A toy puppy's head needs a face piece that stays white when the rest of the head is coloured. It carries eyes, nose and mouth. 200,000 a year, for indoor use by children.

Datum: neck centre; x across, y up, z forward, in mm.
- Outer surface: flush with the styled head.
- Head shell: its opening has a ledge 1.3 wide, 1 below the surface.
- Rear shell: 2.3 x 8 tapping screws come forward at (±25, 21). Its bosses end at z 10, and 6.6 of each screw stands beyond them.
- Eyes: ovals 14.8 x 22 at (±17.8, 49.7), leaning 6° outward at the top, with flanges behind the face.
- Nose: 14.6 x 11.6, back at y 33.8, z 45, with a key 10 x 1.2 x 1. Its screw comes from behind.
- Mouth: 22 x 10.2, back at y 15.8, z 30.4, with a 4.8 boss 5.2 long behind it. Its screw also comes from behind.
- A child pulls the nose with 70 N.

The face has to match the head's gloss and take cement, so it is moulded in white ABS with 2 mm walls, pulled forward.

Its rim thins to 0.97 mm where it lies on the 1 mm deep ledge, which leaves 0.03 mm for cement and brings the surfaces flush. A 0.2 mm gap round the edge makes an even seam. Two 4.8 mm bosses meet the rear shell at z 10 and take the cheek screws, so the cement does not hold the face alone.

Nose and mouth sit in pockets. The nose's floor is 2 mm thick with a boss behind it. Under the 70 N pull the 4.4 mm screw head bears on 10 mm² there, or 7 MPa. A keyway stops the nose turning on its single screw. The mouth's boss drops into a well with the screw hole in its floor. The eyes need only plain windows, since their flanges bear from behind. Three 1.2 mm ribs stiffen cheeks and jaw.

CAD program (CadQuery, mm):

```python
"""Face mask."""

import math
import cadquery as cq


def sin(angle):
    return math.sin(math.radians(angle))


def cos(angle):
    return math.cos(math.radians(angle))


def polar(at, reach, angle):
    return at[0] + reach * cos(angle), at[1] + reach * sin(angle)


def both(at):
    return [at, (-at[0], at[1])]


def lobe(at, size, blend=0, full=2.3, turn=0, taper=0, rise=0, flare=0.02):
    return at, size, blend, full, turn, taper, rise, flare


WALL, THIN_WALL, DRAFT, LEAST_DRAFT = 2, 1.5, 0.75, 0.6
PILOT = 1.9
PILOT_DEEPEST = 11
SCREW_CLEAR = 2.5
BOSS, WELL, WELL_WALL, WELL_FLOOR = 4.8, 5, 1.2, 1.4
RIB, RIB_HIGH = 1.2, 6  # at the tip
HEAD = [
    lobe((0, 35.5), (37.5, 38, 31), full=2.6),  # skull
    lobe((0, 56.5), (25.5, 16.5, 25.5), 20, 2.2, rise=5),  # forehead
    *(lobe((22 * s, 24.5), (15, 9.8, 21), 12, 2, 36 * s, rise=16, flare=0.04) for s in (1, -1)),  # cheeks
    lobe((0, 33), (13.5, 8.7, 13), 9, 2.6, taper=-0.15, rise=36.5, flare=0.14),  # muzzle
    *(lobe((6.5 * s, 26), (10, 6.3, 15), 6, 2.1, 10 * s, rise=29, flare=0.16) for s in (1, -1)),  # upper lips
    lobe((0, 16.5), (13.5, 12.5, 8), 5, 3, taper=0.25, rise=28, flare=0.08),  # lower jaw
    *(lobe((11.5 * s, 20), (11, 7.5, -1.1), full=1, turn=30 * s, rise=32) for s in (1, -1)),  # dimples
]
HEAD_POLE = (0, 31)
EYE = (17.8, 49.7)
EYE_SIZE = (7.4, 11)
EYE_LEAN = 6
EYE_FRONT = 34
BRIDGE, CHEEK_TOP, CHEEK_BACK, CHEEK_CORNER, THROAT = 42.7, 37, 13, 11, (24.5, 10)  # throat: radius about the neck, and height
BROW_LINE = [(6.4, 42.5), (5.5, 49), (7.5, 58), (12, 64), (18.5, 65.2), (25, 61.5), (29, 54.5), (30, 47), (28.3, CHEEK_TOP)]
SEAM_GAP, LEDGE, LEDGE_DEPTH = 0.2, 1.3, 1
NOSE_AT, NOSE_SEAT, NOSE_KEY = (0, 33.8), 45, (10, 1.2, 1)  # key
NOSE = [lobe((0, 0), (7.3, 5.8, 5.5), taper=0.05, rise=1.5)]
MOUTH_AT = (0, 15.8)
MOUTH_FLOOR = 30.4
MOUTH_SIDE = [(11, 20.5), (7.6, 15.4), (4, 11.6), (0, 10.3)]
MOUTH_LIP = [(0, 20.4), (5.5, 19.4), (11, 20.5)]
MOUTH_BOSS, NOSE_BOSS = 5.2, 3.4
CHEEK_SCREWS = [(at, 10) for at in both((25, 21))]
MASK_RIBS = [((-29, 26.5), (29, 26.5)), *(((x, 12), (x, 35)) for x in (-16, 16))]
FAR = 60  # past any piece


def post(at, d, z0, z1, draft=DRAFT):
    """A round post, d across at z0, that widens by its draft toward z1."""
    base, way, high = cq.Vector(*at, z0), cq.Vector(0, 0, math.copysign(1, z1 - z0)), abs(z1 - z0)
    if not draft:
        return cq.Solid.makeCylinder(d / 2, high, base, way)
    return cq.Solid.makeCone(d / 2, d / 2 + high * sin(draft) / cos(draft), high, base, way)


def pilot(at, mouth, end, lead=0.3):
    """The hole in which a tapping screw cuts its thread, with a lead-in at its mouth; it narrows by its draft."""
    hole = post(at, PILOT, mouth, min(end, mouth + PILOT_DEEPEST), -LEAST_DRAFT)
    return hole.fuse(post(at, PILOT - 0.2, mouth + lead + 0.1, mouth - 0.1, 45))


def outside(form, p):
    """Roughly how far the point p lies outside the form."""
    out = None
    for (a, b), (ra, rb, rc), blend, full, turn, taper, rise, flare in form:
        s, c, high = sin(turn), cos(turn), p[2]
        q = ((p[1] - b) * c - (p[0] - a) * s) / rb
        plan = math.hypot(((p[0] - a) * c + (p[1] - b) * s) / ra / (1 + taper * math.tanh(q)), q)
        if rc < 0:
            out -= rc * max(1 - plan * plan, 0) ** 2 * (high / rise) ** full
            continue
        gap = ((plan**full + (max(high - rise, 0) / rc) ** full) ** (1 / full) - 1) * min(ra, rb) + flare * (high - rise)
        out = gap if out is None else min(out, gap) - max(1 - abs(out - gap) / blend, 0) ** 3 * blend / 6
    return out


def slope(form, p):
    here = outside(form, p)
    return [(outside(form, [v + 0.001 * (i == k) * math.copysign(1, v) for i, v in enumerate(p)]) - here) / math.copysign(0.001, p[k]) for k in range(3)]


def reach(form, start, way, depth=0):
    """Where a line from a point inside the form comes to lie so deep under its surface."""
    near, far = 0, 75 / math.hypot(*way)
    for _ in range(18):
        p = [s + w * (near + far) / 2 for s, w in zip(start, way)]
        inside = outside(form, p) + (depth and depth * math.hypot(*slope(form, p))) < 0
        near, far = ((near + far) / 2, far) if inside else (near, (near + far) / 2)
    return p


def height(form, at, depth=0):
    return reach(form, (*at, 0), (0, 0, 1), depth)[2]


def rib(form, start, end):
    """A rib that stands on the inside of a half shell and follows its wall."""
    start, end, sections = cq.Vector(*start, 0), cq.Vector(*end, 0), []
    across = (end - start).normalized().cross(cq.Vector(0, 0, 1))
    for at in [start + (end - start) * (k / 6) for k in range(7)]:
        tip = max(height(form, (at.x, at.y), WALL) - RIB_HIGH, WALL)
        corners = [(s * (RIB / 2 + (z - tip) * sin(LEAST_DRAFT)), z) for s, z in ((-1, tip), (1, tip), (1, FAR), (-1, FAR))]
        sections.append(cq.Wire.makePolygon([at + across * half + cq.Vector(0, 0, z) for half, z in corners], close=True))
    return cq.Solid.makeLoft(sections)


def evenly(curve, start, end, count, fine):
    """The values from start to end that part a curve into so many equal lengths."""
    step = (end - start) / fine
    points = [curve(start + step * k) for k in range(fine + 1)]
    run = [0]
    for a, b in zip(points, points[1:]):
        run.append(run[-1] + math.dist(a, b))
    values = []
    for part in range(count + 1):
        s = run[-1] * part / count
        k = min(sum(r <= s for r in run), fine) - 1
        values.append(start + step * (k + (s - run[k]) / (run[k + 1] - run[k])))
    return values


def net(form, pole, spread, count, rings):
    """Rings of points with their normals, from the rim to the pole, evenly spaced round the rim and along each meridian."""
    ra, rb, rc = spread

    def spot(t, up):
        return reach(form, (*pole, 0), (ra * cos(t) * cos(up), rb * sin(t) * cos(up), rc * sin(up) + 1e-9))

    ways = evenly(lambda t: spot(t, 0), -90, 270, count, 360)[:-1]
    meridians = [[spot(t, up) for up in evenly(lambda up: spot(t, up), 0, 88, rings - 1, rings)] for t in ways]
    return [[(cq.Vector(*p), cq.Vector(*slope(form, p)).normalized()) for p in ring] for ring in zip(*meridians)]


HEAD_NET = net(HEAD, HEAD_POLE, (1, 1, 1), 96, 42)
NOSE_NET = net(NOSE, (0, 0), (7.3, 5.8, 7), 24, 10)


def rings(form_net, depth):
    """The form's rings, so deep under its surface."""
    return [[p - n * depth for p, n in ring] for ring in form_net]


def level(ring, z):
    return [cq.Vector(p.x, p.y, z) for p in ring]


def flattened(ring):
    middle = sum(ring, cq.Vector(0, 0, 0)) * (1 / len(ring))
    normal = sum(((a - middle).cross(b - middle) for a, b in zip(ring, ring[1:] + ring[:1])), cq.Vector(0, 0, 0)).normalized()
    return [p - normal * (p - middle).dot(normal) for p in ring]


def closed_spline(ring):
    return cq.Wire.assembleEdges([cq.Edge.makeSpline(ring, periodic=True, parameters=list(range(len(ring) + 1)))])


def loft_sides(wires, ruled=False):
    """The faces of a loft without its flat ends."""
    return [face for face in cq.Solid.makeLoft(wires, ruled).Faces() if face.geomType() != "PLANE"]


def lofted(*groups, seam=0):
    """A solid through closed rings of points: smooth within each group, straight from one group to the next, flat at both ends."""
    groups = [[ring[seam:] + ring[:seam] for ring in group] for group in groups]
    groups[0][0], groups[-1][-1] = flattened(groups[0][0]), flattened(groups[-1][-1])
    wires = [[closed_spline(ring) for ring in group] for group in groups]
    faces = [cq.Face.makeFromWires(wires[0][0]), cq.Face.makeFromWires(wires[-1][-1])]
    for group in wires:
        if len(group) > 1:
            faces += loft_sides(group)
    for a, b, one, two in zip(groups, groups[1:], wires, wires[1:]):
        if max(abs(p.z - a[-1][0].z) for p in a[-1] + b[0]) < 1e-6:
            inner, outer = sorted((one[-1], two[0]), key=lambda wire: wire.Length())
            faces.append(cq.Face.makeFromWires(outer, [inner]))
        else:
            faces += loft_sides([one[-1], two[0]], ruled=True)
    return cq.Solid.makeSolid(cq.Shell.makeShell(faces)).fix()


def skin(depth=0):
    """The front half of the head as a solid, which runs on straight past the parting."""
    rim, above, *rest = rings(HEAD_NET, depth)
    below = level([a + (a - b).normalized() * 1.6 for a, b in zip(rim, above)], -1.6)
    return lofted([level(below, -FAR / 2)], [below, rim, above, *rest])


def hollow():
    """The room in the front half shell with all that lies past its rim."""
    inner = rings(HEAD_NET, WALL)
    inner[0] = level(inner[0], 0.03)
    pole = cq.Vector(*HEAD_POLE, 0)
    brim = level([p + (p - pole) * 0.5 for p in rings(HEAD_NET, 0)[0]], 0.03)
    return lofted([level(brim, -FAR)], [brim], inner, seam=5)


def eye_ring(grow=0):
    ra, rb = (r + grow for r in EYE_SIZE)
    return [polar(polar(EYE, ra * cos(t), -EYE_LEAN), rb * sin(t), 90 - EYE_LEAN) for t in range(0, 360, 18)]


def eye_window(grow=0.05):
    return lofted(*([[cq.Vector(*at, z) for at in eye_ring(grow + (EYE_FRONT - z) * sin(LEAST_DRAFT))]] for z in (15, EYE_FRONT)))


def brow_outline(inset):
    """The mask's seam over the bridge and round both eyes, seen from the front."""
    line = [cq.Vector(*at, 0) for at in BROW_LINE]
    ways = [(b - a).normalized() for a, b in zip(line[:1] + line, line[1:] + line[-1:])]
    left = [at + cq.Vector(way.y, -way.x, 0) * inset for at, way in zip(line, ways)]
    left[0] = left[0] - cq.Vector(0, inset, 0)
    right = [cq.Vector(-at.x, at.y, 0) for at in left[::-1]]
    corners = [left[-1], cq.Vector(left[-1].x, THROAT[1], 0), cq.Vector(right[0].x, THROAT[1], 0), right[0]]
    bridge = cq.Edge.makeThreePointArc(right[-1], cq.Vector(0, BRIDGE - inset, 0), left[0])
    sides = [cq.Edge.makeLine(a, b) for a, b in zip(corners, corners[1:])]
    return cq.Wire.assembleEdges([cq.Edge.makeSpline(left), *sides, cq.Edge.makeSpline(right), bridge])


def mask_region(inset=0):
    """All that lies within the mask's seam, and so much further in; it widens forward by the draft."""
    top, back, corner = CHEEK_TOP - inset, CHEEK_BACK + inset, CHEEK_CORNER - inset
    cheeks = (
        cq.Workplane("YZ")
        .polyline([(-FAR, back), (top - corner * sin(3), back), (top + (2 * FAR - back - corner) * sin(3), 2 * FAR), (-FAR, 2 * FAR)])
        .close()
        .extrude(FAR, both=True)
        .edges("|X").edges("<Z").edges(">Y")
        .fillet(corner)
    )
    brows = cq.Solid.makeLoft(
        [brow_outline(inset + (EYE_FRONT - z) * sin(DRAFT)).moved(cq.Location(cq.Vector(0, 0, z))) for z in (back + 1, 2 * FAR - 1)],
        True,
    )
    high = THROAT[1] + inset
    throat = cq.Workplane("XZ", origin=(0, high, 0)).circle(THROAT[0] + inset).extrude(high + FAR)
    return cheeks.union(cq.Workplane(obj=brows)).cut(throat)


def mouth_outline(z, grow=0):
    def place(points):
        size = 1 + grow / 5
        return [cq.Vector(MOUTH_AT[0] + (a - MOUTH_AT[0]) * size, MOUTH_AT[1] + (b - MOUTH_AT[1]) * size, z) for a, b in points]

    jaw = cq.Edge.makeSpline(place(MOUTH_SIDE + [(-a, b) for a, b in MOUTH_SIDE[-2::-1]]))
    lips = [cq.Edge.makeThreePointArc(*place(lip)) for lip in ([(-a, b) for a, b in MOUTH_LIP[::-1]], MOUTH_LIP)]
    return cq.Wire.assembleEdges([jaw, *lips])


MOUTH_CUP = MOUTH_FLOOR - MOUTH_BOSS - WELL_FLOOR


def mouth_taper(*levels):
    """A solid through the mouth's outline at each (height, growth)."""
    return cq.Solid.makeLoft([mouth_outline(z, grow) for z, grow in levels])


def mouth_pocket():
    return [
        mouth_taper((MOUTH_FLOOR, 0.08), (NOSE_SEAT, 0.35)),
        post(MOUTH_AT, BOSS + 0.15, MOUTH_FLOOR - MOUTH_BOSS, MOUTH_FLOOR + 1),
    ]


def nose_pocket(grow=0.08):
    ring = rings(NOSE_NET, -grow)[0]
    return lofted(*([level(ring, z)] for z in (NOSE_SEAT, FAR))).moved(cq.Location(cq.Vector(*NOSE_AT, 0)))


def nose_keyway(grow=0.08):
    long, wide, deep = NOSE_KEY
    floor = NOSE_SEAT - deep - grow
    return cq.Workplane("XY", origin=(*NOSE_AT, floor)).rect(long + 2 * grow, wide + 2 * grow).extrude(FAR - floor)


def make_face_mask():
    """Eye surrounds, cheeks, muzzle and jaw. It is cemented on the face shell's ledge, and the cheek screws draw it in."""
    room = cq.Workplane(obj=hollow())
    for at, meet in CHEEK_SCREWS:
        room = room.cut(post(at, BOSS, meet, FAR, LEAST_DRAFT))
    nose_floor = cq.Workplane("XY", origin=(0, FAR / 2, NOSE_SEAT - WALL)).rect(2 * FAR, FAR).extrude(FAR - NOSE_SEAT + WALL)
    room = room.cut(nose_floor)  # floor under the nose
    for ends in MASK_RIBS:
        room = room.cut(rib(HEAD, *ends))
    room = (
        room.cut(mouth_taper((MOUTH_FLOOR - THIN_WALL, 1.8), (FAR, 2.6)))
        .cut(post(MOUTH_AT, WELL + 2 * WELL_WALL, MOUTH_CUP, MOUTH_FLOOR))
        .cut(post(NOSE_AT, BOSS + 0.4, NOSE_SEAT - NOSE_BOSS, NOSE_SEAT))
    )

    ledge = cq.Workplane(obj=skin(LEDGE_DEPTH - 0.03)).cut(mask_region(LEDGE + SEAM_GAP))
    mask = cq.Workplane(obj=skin()).cut(room).intersect(mask_region(SEAM_GAP)).cut(ledge)
    for at, meet in CHEEK_SCREWS:
        mask = mask.union(cq.Workplane(obj=post(at, BOSS, meet, CHEEK_BACK + 2 * LEDGE, LEAST_DRAFT)))

    window = eye_window()
    for pocket in [window, window.mirror("YZ"), *mouth_pocket(), nose_pocket()]:
        mask = mask.cut(pocket)
    holes = [pilot(at, meet, height(HEAD, at, WALL)) for at, meet in CHEEK_SCREWS]
    holes += [post(MOUTH_AT, SCREW_CLEAR, MOUTH_CUP - 1, MOUTH_FLOOR, 0), post(NOSE_AT, SCREW_CLEAR, NOSE_SEAT - NOSE_BOSS - 1, FAR, 0)]
    for hole in holes:
        mask = mask.cut(cq.Workplane(obj=hole))
    return mask.cut(nose_keyway())


result = make_face_mask()
```
